Each corner of our robot's white housing gets a glowing light, to show people where it is going. Design the light's cover, which also holds its LED strip.

Datum: the centre of the corner's R50 arc, at the underside of the 2 mm sheet that covers the light. The opening in the housing is 18 high below that sheet and reaches 40 past the arc's ends along both faces. The cover's face should be flush with the housing. Two 3.5 mm tapping screws, 13 long, come down through the sheet at (−30, 30) and (30, −30). The self-adhesive strip is 8 wide and 1.5 thick, 1 W, and no single diode should show. Left and right corners, front and rear, are all needed: four a robot, 1,200 a year. Indoors, with occasional knocks.

A shape that is symmetric about the corner's diagonal fits all four corners, so 1,200 a year come from one mould. Diffusing polycarbonate spreads the light and takes knocks.

The section is a channel, open below. The outer wall, 2.5 mm at its root, glows. The inner wall carries the strip, nearly 20 mm behind, so the diodes blur together. A 2 mm web joins them under the sheet.

Everything opens one way, with 1 degree of draft, or 0.6 in the pilot holes, so the mould needs no slides. The flat top is the parting, and the gate sits on an end, which the housing hides.

Height and legs are 0.6 mm short of the opening. Two bosses, 7.5 mm across and 14 deep, grow out of the inner wall and take the screws in tapered 3 mm pilot holes. Their roots are rounded by 1 mm.

The model, in FreeCAD:

```python
"""Corner lens. A channel round the corner, open below: the outer wall glows, the inner one carries the light strip."""

import math
import FreeCAD as App
import Part
from FreeCAD import Vector

CORNER = 50
LENS_H, LENS_LEG, LENS_WALL, LENS_BACK_R, LENS_SCREW, LENS_PLAY = 18, 40, 2.5, 25.5, 30, 0.6
LENS_WEB, LENS_BOSS, LENS_BOSS_H, LENS_PILOT, DRAFT = 2, 7.5, 14, 3, 1
Z = Vector(0, 0, 1)
LENS_HOLES = [(-LENS_SCREW, LENS_SCREW), (LENS_SCREW, -LENS_SCREW)]

high, slope = LENS_H - LENS_PLAY, math.tan(math.radians(DRAFT))
inner, outer, legs = LENS_BACK_R + LENS_WALL, CORNER - LENS_WALL, LENS_LEG - LENS_PLAY
channel = [
    (LENS_BACK_R, 0), (LENS_BACK_R + LENS_BOSS_H * slope, -LENS_BOSS_H), (inner - (LENS_BOSS_H - LENS_WEB) * slope, -LENS_BOSS_H), (inner, -LENS_WEB),
    (outer, -LENS_WEB), (outer + (high - LENS_WEB) * slope, -high), (CORNER - high * slope, -high), (CORNER, 0), (LENS_BACK_R, 0),
]
section = Part.Face(Part.makePolygon([Vector(x, 0, z) for x, z in channel]))

# draft on the ends
end = Part.Face(Part.makePolygon([
    Vector(0, -legs - slope, 1), Vector(0, -legs + LENS_H * slope, -LENS_H),
    Vector(0, -CORNER, -LENS_H), Vector(0, -CORNER, 1), Vector(0, -legs - slope, 1),
])).extrude(Vector(CORNER + 1, 0, 0))
leg = section.extrude(Vector(0, -legs - 1, 0)).cut(end)

lens = section.revolve(Vector(0, 0, 0), Z, 90)
lens = lens.fuse([leg, leg.mirror(Vector(0, 0, 0), Vector(1, -1, 0))]).removeSplitter()

bosses = []
for x, y in LENS_HOLES:
    boss = Part.makeCone(LENS_BOSS / 2 - LENS_BOSS_H * slope, LENS_BOSS / 2, LENS_BOSS_H, Vector(x, y, -LENS_BOSS_H))
    boss.rotate(Vector(x, y, 0), Z, 225)  # the cone's seam goes inside the wall
    bosses.append(boss)
lens = lens.fuse(bosses).removeSplitter()

# round the walls' and the bosses' roots
roots = [
    e for e in lens.Edges
    if abs(e.CenterOfMass.z + LENS_WEB) < 0.001 and min(e.CenterOfMass.x, e.CenterOfMass.y) > 1 - legs
]
sides = [e for e in lens.Edges if e.BoundBox.ZLength > LENS_BOSS_H / 2 and not isinstance(e.Curve, Part.Line)]
lens = lens.makeFillet(1, roots + sides)

pilots = [
    Part.makeCone(LENS_PILOT / 2 + 0.6 * LENS_BOSS_H * slope, LENS_PILOT / 2, LENS_BOSS_H, Vector(x, y, -LENS_BOSS_H))
    for x, y in LENS_HOLES
]
result = lens.cut(pilots)
Part.show(result)
```
